Design the sheet for the 30 mm stator stack of an eight-pole servo motor with twelve coils, each round its own tooth. Positions are from the motor's axis, with one tooth at 0°.
- Housing: bore 55 H7. The stack must slide in cold and is glued.
- Rotor: 30 mm over its magnets, 30.2 over their band. Peak flux density in the gap is about 0.85 T.
- Coils: 38 turns of wire, 0.55 mm over its enamel, laid by a needle 1.2 mm thick that enters each slot from the bore.
- Insulation: 0.2 mm on every slot wall, applied to the finished stack.
- Dowel: 3 mm, along the axis at radius 28.3 and 300°; it must fix the stack's angle.
- Iron losses matter, as the flux alternates at 400 Hz at full speed.
- 1.2 million sheets a year are needed.

Sheets of 0.5 mm M400-50A keep eddy losses down, and 60 of them make the stack. A progressive die suits 1.2 million a year.

The outside is 54.96, so the stack slides into the 55 bore and leaves a film for glue. The bore is 31, half a millimetre from the magnets.

A tooth collects the flux of a twelfth of the bore, π × 31 / 12 = 8.1 mm. At 4 mm wide it sees 0.85 × 8.1 / 4 = 1.7 T at the peak, near saturation; a wider tooth would take room from the copper. The yoke carries half of that flux and is 2.1 mm at its thinnest, or 1.6 T.

Shoes 6.1 wide leave slot mouths of about 2.0 at the bore. With 0.2 of insulation a side, 1.6 remains for the needle.

A notch of 3.15 in the rim, behind a tooth, takes the dowel.

CAD program (CadQuery, mm):

```python
"""Stator lamination."""

import math
import cadquery as cq

DOWEL_R, DOWEL_TURN, DOWEL_NOTCH = 28.3, 300, 3.15
TEETH = 12
SHEET = 0.5
STATOR_OD, STATOR_BORE = 54.96, 31  # slides into the cold housing and is bonded there, which leaves the thin casting unstrained
TOOTH_W, SHOE_W, SHOE_X, YOKE_X, YOKE_Y, SLOT_R = 4, 6.1, 16.4, 24.8, 5.3, 0.3  # a coated slot's mouth is 1.6 wide, for a winding needle of 1.2


def polar(radius, degrees):
    return radius * math.cos(math.radians(degrees)), radius * math.sin(math.radians(degrees))


def turned(point, degrees):
    along, across = polar(point[0], degrees), polar(point[1], degrees + 90)
    return along[0] + across[0], along[1] + across[1]


def slot_corners():
    """The slot between the tooth on +X and the next: (x, y), open toward the bore."""
    side = [(SHOE_X - 2, SHOE_W / 2), (SHOE_X, SHOE_W / 2), (SHOE_X, TOOTH_W / 2), (YOKE_X, TOOTH_W / 2), (YOKE_X, YOKE_Y)]
    return [*side, *[turned((x, -y), 360 / TEETH) for x, y in side[::-1]]]


def is_rounded(edge):
    """The shoe and tooth corners lie between the mouth's corners and those at mid-yoke."""
    center = edge.Center()
    return SHOE_X < math.hypot(center.x, center.y) < math.hypot(YOKE_X, SHOE_W / 2)


slot = (
    cq.Workplane("XY")
    .polyline(slot_corners())
    .close()
    .extrude(SHEET)
    .edges("|Z")
    .filter(is_rounded)
    .fillet(SLOT_R)
)

lamination = cq.Workplane("XY").circle(STATOR_OD / 2).circle(STATOR_BORE / 2).extrude(SHEET)
for i in range(TEETH):
    lamination = lamination.cut(slot.rotate((0, 0, 0), (0, 0, 1), i * 360 / TEETH))

# clocks the sheets in the stacking fixture, and the stack on its dowel
notch = cq.Workplane("XY").center(*polar(DOWEL_R, DOWEL_TURN)).circle(DOWEL_NOTCH / 2).extrude(SHEET)

result = lamination.cut(notch)
```
